The manual release of a barrier gearmotor needs a sliding dog that couples a loose wheel hub to its shaft and lets go when pushed back 4.1 mm, even under load. It slides on a 25.94 mm shaft behind a driver disc that is fast on that shaft, 70 mm in diameter and 5 mm thick, with four open gaps of 45.2°, whose flat floors lie 21 mm from the axis and have 4.2 mm corners. Measured from the driver's front face, the hub's matching gaps begin 0.3 mm in front and are 3 mm deep; the wheel's rim, 72 mm in bore, reaches 2.5 mm behind; a 4 mm cross pin, which moves the dog, sits 12.7 mm behind, square to the shaft and midway between two of the driver's gaps; and pinion teeth on the same shaft, 36 mm across, begin 21.7 mm behind. Up to 34 N m must pass, with a 62 N spring holding the dog in. It works in grease, and the yearly need is 3,000.

Four fingers reach through the driver's gaps into the hub. Torque thus goes from hub to finger to driver at a mean radius of 30.5 mm, where 34 N m is 1,100 N, and the cross pin only pushes. Taking the torque through the pin, near the shaft, would multiply the force that has to slide.

The fingers are 8.1 mm long, between diameters of 52 and 70 mm. They enter the hub by 2.5 mm, so a 4.1 mm stroke clears them by 1.6. Their last 2.8 mm taper by 3° a side, which eases release. That pushes the dog out with at most 1,100 × tan 3° = 58 N, less than the spring's 62.

Behind a 4 mm flange, a 36 mm sleeve holds the pin and guides the dog. Pushed back, it still clears the pinion teeth by 0.9 mm.

It is turned from 16MnCr5 bar and milled; the fingers are case-hardened against wear, and the bore is ground.

The model, in OpenSCAD:

```openscad
// Clutch dog. Z is the shaft's axis and points to the front, toward the hub; the driver's front face is at z = -19.3.

$fn = 180;
eps = 0.01;

LEAD_IN = 0.5;  // the chamfer at the back of flange, sleeve and bore
HUB_BACK = -19.2;
HUB_PLAY = 0.1;
DOG_BORE = 26;
DOG_D = 70;
DOG_INSIDE = 52;
DOG_COUNT = 4;
DOG_FLANGE = 4;
DOG_HUB_D = 36;
DOG_BACK = -36;
DOG_OVERLAP = 2.5;
DOG_GAP = 0.3;
DOG_DRAFT = 3;
DOG_GAP_ANGLE = 45.2;
DOG_GAP_FLOOR = 21;
DOG_GAP_ROUND = 4.2;
DRIVER_THICK = 5;
DRIVER_FRONT = HUB_BACK - HUB_PLAY;
DRIVER_BACK = DRIVER_FRONT - DRIVER_THICK;
HUB_CREST = DRIVER_FRONT + DOG_GAP;
DOG_FACE = DRIVER_BACK - DOG_GAP;
DOG_TIP = HUB_CREST + DOG_OVERLAP;
CROSS_PIN_D = 4;
CROSS_PIN_Z = -32;


// A gap between two dogs, on +X, with radial flanks.
module gap_outline() {
    slope = tan(DOG_GAP_ANGLE / 2);
    out = DOG_D / 2 + 2 * DOG_GAP_ROUND;  // keeps the rounded outer corners clear of the dogs
    offset(r = DOG_GAP_ROUND) offset(delta = -DOG_GAP_ROUND)
        polygon([
            [out, -out * slope],
            [out, out * slope],
            [DOG_GAP_FLOOR, DOG_GAP_FLOOR * slope],
            [DOG_GAP_FLOOR, -DOG_GAP_FLOOR * slope]
        ]);
}

// What is milled away between two dogs: straight beside the driver, wider toward the tips.
module dog_gap() {
    translate([0, 0, DOG_FACE])
        linear_extrude(DRIVER_FRONT - DOG_FACE + eps)
            gap_outline();
    hull() {
        translate([0, 0, DRIVER_FRONT])
            linear_extrude(eps)
                gap_outline();
        translate([0, 0, DOG_TIP])
            linear_extrude(eps)
                offset(delta = (DOG_TIP - DRIVER_FRONT) * tan(DOG_DRAFT))
                    gap_outline();
    }
}

// The round piece, before the room for the driver is cut.
module dog_blank() {
    bore = DOG_BORE / 2;
    out = DOG_D / 2;
    hub = DOG_HUB_D / 2;
    flange = DOG_FACE - DOG_FLANGE;
    rotate_extrude()
        polygon([
            [out, DOG_TIP],
            [out, flange + LEAD_IN],
            [out - LEAD_IN, flange],
            [hub, flange],
            [hub, DOG_BACK + LEAD_IN],
            [hub - LEAD_IN, DOG_BACK],
            [bore + LEAD_IN, DOG_BACK],
            [bore, DOG_BACK + LEAD_IN],
            [bore, DOG_TIP]
        ]);
}

difference() {
    dog_blank();

    // the room inside the dogs and the gaps between them
    union() {
        translate([0, 0, DOG_FACE])
            cylinder(d = DOG_INSIDE, h = DOG_TIP - DOG_FACE + eps);
        for (i = [0 : DOG_COUNT - 1])
            rotate([0, 0, i * 360 / DOG_COUNT])
                dog_gap();
    }

    // cross pin
    translate([0, 0, CROSS_PIN_Z])
        rotate([0, 90, 0])
            cylinder(d = CROSS_PIN_D, h = DOG_HUB_D + 1, center = true);
}
```
